- Cover for one corner of a robot's cube-shaped core. It carries a lidar that looks outward.
- Datum: middle of the cover's outer face.
- Lidar: body 24 x 18 x 9 mm behind the cover, two M2 threads 30 mm apart, and two 9 mm lenses 11.5 mm apart between them, which reach through it.
- Three winch frames carry the cover, one on each side, 120° apart. Their seats slope down at 54.7°. Each has two M2.5 threads 62 mm apart, in a line 40.2 mm from the axis and 14.0 mm below the datum.
- Up to 0.3 kg of sensors may hang on it while the core is thrown about.
- Motors behind it give off heat, and no seal is asked for.
- It comes off between trials. Three a year.

All three seats slope at the same angle, so one flat blank with folded tabs reaches them. At three a year, laser and press brake need no tooling.

It is 2 mm DC01 steel, which folds at an inner radius of 2 mm without cracking, and is powder-coated against rust. Six tabs, each 10 mm wide, fold down by 54.7 degrees, two to a side. Short separate tabs leave the middle of each side open for the winch. Their holes are 2.9 mm for M2.5 screws, which gives the folds some tolerance.

The lenses pass through two 9.5 mm holes, which leave a 2 mm web between them, and two 2.4 mm holes take the lidar's screws. The laser cuts these with the outline, so they sit true to each other.

Three slots of 34 x 6 mm round the lidar let the motors' warm air out. Two narrow slots near one tip run into two of these vents.

The part in FreeCAD (millimetres):

```python
"""Lidar plate."""

import FreeCAD as App
import Part
from FreeCAD import Vector
from math import acos, atan, cos, degrees, hypot, radians, sin, sqrt, tan

CUBE = 62.5
PLATE_OUT, SHEET, BEND_R = 62, 2, 2
TAB_X, TAB_Y0, TAB_Y1, TAB_SCREW, TAB_HOLE = 12.6, 26, 36, (16, 31), 2.9
STRAP_SLOTS = (9, 30.5)
STRAP_SLOT = (13, 2)
LIDAR_HOLES, LIDAR_LENSES, LENS_D = 30, 11.5, 9
FOLD = degrees(acos(1 / sqrt(3)))  # between a cube face and a corner
PLATE_FOLD = (CUBE - PLATE_OUT * cos(radians(FOLD))) / sin(radians(FOLD))
BEND_SETBACK = (BEND_R + SHEET) * tan(radians(FOLD / 2))
PLATE_SIDE = PLATE_FOLD - BEND_SETBACK
TAB_ROOT = (PLATE_OUT - CUBE * cos(radians(FOLD))) / sin(radians(FOLD)) - BEND_SETBACK
Z = Vector(0, 0, 1)


def polar(r, angle, centre=(0, 0)):
    return centre[0] + r * cos(radians(angle)), centre[1] + r * sin(radians(angle))


def hexagon(side, tip, first=90):
    """Corners of a triangle with its tips cut off; the first side faces the angle given."""
    half = (tip - side / 2) / cos(radians(30))
    return [polar(hypot(side, half), first + 120 * k + s * degrees(atan(half / side))) for k in range(3) for s in (-1, 1)]


def slot(length, width, x, y):
    """Cutter for a slot along Y, centred on x, y."""
    r, h, z = width / 2, (length - width) / 2, -2 * SHEET
    a, b = Vector(x + r, y - h, z), Vector(x + r, y + h, z)
    c, d = Vector(x - r, y + h, z), Vector(x - r, y - h, z)
    wire = Part.Wire([
        Part.LineSegment(a, b).toShape(),
        Part.Arc(b, Vector(x, y + h + r, z), c).toShape(),
        Part.LineSegment(c, d).toShape(),
        Part.Arc(d, Vector(x, y - h - r, z), a).toShape(),
    ])
    return Part.Face(wire).extrude(Vector(0, 0, 3 * SHEET))


def plate_openings():
    """What is cut out of a plate's flat middle, seen from outside."""
    cuts = []
    for s in (-1, 1):
        cuts.append(slot(*STRAP_SLOT, s * STRAP_SLOTS[0], STRAP_SLOTS[1]))
        cuts.append(Part.makeCylinder(LENS_D / 2 + 0.25, 3 * SHEET, Vector(s * LIDAR_LENSES / 2, 0, -2 * SHEET)))
        cuts.append(Part.makeCylinder(1.2, 3 * SHEET, Vector(s * LIDAR_HOLES / 2, 0, -2 * SHEET)))
    for k in range(3):  # vents
        cuts.append(slot(34, 6, 22, 0).rotated(Vector(), Z, 30 + 120 * k))
    return cuts


def plate_outline():
    corners = [Vector(x, y, 0) for x, y in hexagon(PLATE_SIDE, TAB_Y1 * cos(radians(30)) + PLATE_SIDE / 2, 30)]
    return Part.Face(Part.makePolygon(corners + corners[:1]))


tab_l = TAB_ROOT - TAB_X
centre = (PLATE_SIDE, -SHEET - BEND_R)
outer = [polar(BEND_R + SHEET, angle, centre) for angle in (90, 90 - FOLD / 2, 90 - FOLD)]
inner = [polar(BEND_R, angle, centre) for angle in (90 - FOLD, 90 - FOLD / 2, 90)]
down = [outer[2], polar(tab_l, -FOLD, outer[2]), polar(tab_l, -FOLD, inner[0]), inner[0]]
profile = Part.Wire([
    Part.Arc(*[Vector(TAB_Y0, *p) for p in outer]).toShape(),
    *Part.makePolygon([Vector(TAB_Y0, *p) for p in down]).Edges,
    Part.Arc(*[Vector(TAB_Y0, *p) for p in inner]).toShape(),
    Part.LineSegment(Vector(TAB_Y0, *inner[2]), Vector(TAB_Y0, *outer[0])).toShape(),
])
tab = Part.Face(profile).extrude(Vector(TAB_Y1 - TAB_Y0, 0, 0))
hole = polar(TAB_ROOT - TAB_SCREW[0], -FOLD, outer[2])
start = polar(SHEET, 90 - FOLD, hole)
inward = Vector(0, -sin(radians(FOLD)), -cos(radians(FOLD)))
tab = tab.cut(Part.makeCylinder(TAB_HOLE / 2, 3 * SHEET, Vector(TAB_SCREW[1], *start), inward))

plate = plate_outline().extrude(Vector(0, 0, -SHEET))
for opening in plate_openings():
    plate = plate.cut(opening)
tabs = [
    tab.translated(Vector(x, 0, 0)).rotated(Vector(), Z, 60 + 120 * k)
    for k in range(3)
    for x in (0, -TAB_Y0 - TAB_Y1)
]
plate = plate.fuse(tabs).removeSplitter()

result = plate
Part.show(result)
```
